- Joins the top ends of a camera lift's two parallel links and carries the camera's clamp.
- Datum: lower pin's centre; x rearwards, y across, z up.
- Two 8 mm pins run across: one at the datum, one at x 16, z 38. They turn in the links' bushes, not in this part.
- The lower link's bush faces this part at y 8, the upper link's at y −8. A gas spring's eye sits on the lower pin, also beyond y −8. Its tube, 15 mm in diameter, begins 16 mm from the pin and reaches in to y −4.5; it points rearwards, and swings from 1° to 84° below level.
- The links swing from 8° below level to 81° above.
- The camera's clamp has a slot 16.1 mm wide whose floor is at x −12.5. Its two M4 screws, at z 29 and 42.5, reach 10 mm in.
- The camera's underside is at z 52; its lamp holder begins at x 29.5.
- Loads: 19 N of camera and lamps, and 118 N from the gas spring on the lower pin.
- Wet and gritty. 120 a year.

Everything that touches this part lies beside it or in front of it, so it can be one flat block, 16 mm thick, milled from 6061. Outline and both pin holes are cut in one set-up. That matters because the holes' spacing must match the chassis end of the lift, or the camera will not stay level.

The holes are reamed to 8 mm over the full 16 mm. The gas spring alone then presses with 118 / (8 × 16) = 0.9 MPa on average and, as it sits 12 mm off the middle, about 5 MPa at the edge. With the lift folded, the lower link pulls back about as hard, 13 mm off the middle on the other side. Together they tip the pin with 118 × 25 = 2950 N mm, and the edge takes 6 × 2950 / (8 × 16²) = 8.6 MPa, still little for 6061. The length keeps the pins square. About 5 mm of metal stands round each pin.

The block's own thickness fits the clamp's slot, so the camera is located without dowels. The front is flat from z 22 to 47 to back both screws. Their threads are 12.2 mm deep, and the drilled holes end about 10 mm short of the upper pin's hole. The top at z 47 leaves 5 mm under the camera, and the rear edge at x 25 stays clear of the lamp holder. Behind and below the lower pin the block reaches 10 mm at most, so the gas spring's tube swings past with 6 mm to spare.

The part in FreeCAD (millimetres):

```python
"""Lift bracket. Joins the links' tops and carries the camera mount. The lower link's pin is the origin.
Here X runs rearwards, Y up (the brief's z) and Z across (against the brief's y), so DOWN runs across the part."""

import math
import FreeCAD as App
import Part
from FreeCAD import Vector

DOWN = Vector(0, 0, -1)
AFT = Vector(1, 0, 0)
PITCH = {1.6: 0.35, 2: 0.4, 3: 0.5, 4: 0.7, 5: 0.8, 6: 1, 10: 1, 12: 1.5, 16: 1.5}  # ISO metric; fine from M10
PIN_D = 8
PIVOT_STEP = (16, 38)
BRACKET_Y, BRACKET_EYE, BRACKET_FRONT, BRACKET_TOP, BRACKET_SCREWS = 8, 9, -12.5, 47, (29, 42.5)


def reamed(at, way, d, depth, sink):
    """The solids that a reamed through hole takes away. sink: diameter of a 90 degree countersink at its mouth."""
    return [Part.makeCylinder(d / 2, depth, at, way),
            Part.makeCone(sink / 2, 0, sink / 2, at, way)]


def tapped(at, way, d, depth):
    """The solids that a tapped hole and its drilled pilot take away."""
    pilot, deep = round(d - PITCH[d], 2), depth + 1.6 * PITCH[d]
    tip = pilot / 2 / math.tan(math.radians(59))
    return [Part.makeCylinder(d / 2, depth, at, way),
            Part.makeCylinder(pilot / 2, deep, at, way),
            Part.makeCone(pilot / 2, 0, tip, at + way * deep, way)]


def bracket_body():
    eye, (x, y) = BRACKET_EYE, PIVOT_STEP
    points = [(-eye, -eye), (eye, -eye), (eye, y - 14), (x + eye, y - 8), (x + eye, BRACKET_TOP),
              (BRACKET_FRONT, BRACKET_TOP), (BRACKET_FRONT, 22), (-eye, 16)]
    side = Part.Face(Part.makePolygon([Vector(a, b, -BRACKET_Y) for a, b in points + points[:1]]))
    body = side.extrude(Vector(0, 0, 2 * BRACKET_Y))
    # the edges across the part are the only ones centred on z = 0
    corners = [e for e in body.Edges
               if abs(e.CenterOfMass.z) < 0.01 and e.CenterOfMass.x > BRACKET_FRONT + 0.01]
    return body.makeFillet(7, corners)


holes = []
for x, y in ((0, 0), PIVOT_STEP):
    holes += reamed(Vector(x, y, BRACKET_Y), DOWN, PIN_D, 2 * BRACKET_Y, PIN_D + 0.6)
for y in BRACKET_SCREWS:
    holes += tapped(Vector(BRACKET_FRONT, y, 0), AFT, 4, 12.2)

bracket = bracket_body()
for hole in holes:
    bracket = bracket.cut(hole)

result = bracket
Part.show(result)
```
